Each time a counter wheel passes from 9 to 0, this piece moves the next wheel down by one digit, 36°, and locks it the rest of the time. Two go into each pipette, so 40,000 are needed a year. It turns on a 1.2 mm steel axle, 9.6 mm from the wheels' common axis.

Take the driving wheel's underside as datum. The driver has two teeth from 0 to 0.9 mm up, spaced to turn an eight-leaf piece by a quarter turn, then a rim of 7.9 mm radius with a notch up to 2.1 mm. The driven wheel has a 20-tooth gear from 1.1 to 0.2 mm below the datum, and its drum begins under that gear. The next such piece on the axle starts 5 mm higher. It runs dry under a few newtons, and is autoclaved at 121 °C.

A dry bearing on steel, tiny teeth and steam make this a PEEK moulding. Gear and leaves all stand in one mould half, so they can't be offset by a parting line, and the gate feeds the gear's flat face.

The gear has eight teeth: a quarter turn moves two of them, and two of the wheel's twenty are 36°. So few teeth would be badly undercut, so the profile is shifted outward by 0.35 module. The gear is 0.8 mm high and lies in the 1.1 mm between the two wheels with 0.15 mm on each side, which also holds the piece endwise.

Above it are eight leaves 0.6 mm thick. Four are 1.95 mm high instead of 0.9 mm. Two of those rest on the driver's rim until its notch arrives.

A 4.6 mm hub steadies it on the axle and leaves 0.4 mm to the next one. The 1.28 mm bore gives 0.04 mm a side.

The part in build123d (millimetres):

```python
"""Carry pinion. Its gear always lies between two wheels, which hold it endwise; its leaves finish a carry before the wheel above comes to rest.
Drawn upright from the gear's lower face, which lies 0.95 mm below the driving wheel's underside."""

from math import acos, cos, degrees, pi, radians, sin, sqrt, tan
from build123d import *

PLAY = 0.15  # a side, between mouldings
RUN = 0.04  # a side, in the counter's bearings
UP = (Align.CENTER, Align.CENTER, Align.MIN)
WHEEL_R, WHEEL_PITCH = 7.9, 5
CARRY_H = 0.9
DRUM_H = 3
DRUM_TOP = CARRY_H + DRUM_H
WHEEL_TEETH = 20
PINION_TEETH = 8
SHIFT = 0.35
BACKLASH = 0.08
LEAF_W = 0.6
NOTCH_H = 1.2
PINION_DROP = WHEEL_PITCH - DRUM_TOP - PLAY  # below the wheel that drives it
HUB_R = 1.25
PINION_L = WHEEL_PITCH - 0.4
AXLE_D = 1.2
AXLE_Y = 9.6


def polar(r, angle):
    return r * cos(radians(angle)), r * sin(radians(angle))


def gear(teeth, mate):
    """Involute teeth of 20 degrees between the counter's two axes, shifted toward the wheel; a wheel has a gap on the x axis, a pinion a tooth."""
    module, shift = 2 * AXLE_Y / (teeth + mate), SHIFT if teeth < mate else -SHIFT
    pitch = module * teeth / 2
    root, base, tip = pitch + module * (shift - 1.15), pitch * cos(radians(20)), pitch + module * (shift + 0.9)
    thickness = module * (pi / 2 + 2 * shift * tan(radians(20))) - BACKLASH / 2
    involute = lambda r: tan(acos(base / r)) - acos(base / r)
    half = lambda r: degrees(thickness / (2 * pitch) + involute(pitch) - involute(max(r, base)))
    left, right = ([polar(r, side * half(r)) for r in (root - 0.2, base, (base + tip) / 2, tip)] for side in (1, -1))
    tooth = Face(Wire([Edge.make_line(*right[:2]), Edge.make_three_point_arc(*right[1:]), Edge.make_three_point_arc(right[3], (tip, 0), left[3]),
                       Edge.make_three_point_arc(*left[1:]), Edge.make_line(*left[:2]), Edge.make_line(left[0], right[0])]))
    with BuildSketch() as outline:
        Circle(root)
        with PolarLocations(0, teeth, 0 if teeth < mate else 180 / teeth):
            add(tooth)
    return outline.face()


def leaf_tip(rim, count):
    """How far leaves reach if the two beside the middle one ride on a rim."""
    along, across = polar(AXLE_Y, 360 / count)
    return along - sqrt((rim + LEAF_W / 2 + RUN) ** 2 - across ** 2) + LEAF_W / 2


def leaves(rim, count, short, long):
    """The driven half of a carry. Every other leaf is long: two of them ride on the driver's rim and lock it."""
    with BuildPart() as driven:
        for number, start, height in ((count, 90, short), (count // 2, 90 + 360 / count, long)):
            with BuildSketch():
                Circle(AXLE_Y - rim - 0.12)
                with PolarLocations(leaf_tip(rim, count) - 1, number, start):
                    SlotOverall(2, LEAF_W)
            extrude(amount=height)
    return driven.part


geared = PINION_DROP - PLAY
with BuildPart() as pinion:
    extrude(gear(PINION_TEETH, WHEEL_TEETH), geared, dir=(0, 0, 1))
    add(Pos(0, 0, geared) * leaves(WHEEL_R, PINION_TEETH, CARRY_H, CARRY_H + NOTCH_H - PLAY))
    Cone(HUB_R + 0.03, HUB_R - 0.03, PINION_L, align=UP)
    Cylinder(AXLE_D / 2 + RUN, PINION_L, align=UP, mode=Mode.SUBTRACT)

result = pinion.part
```
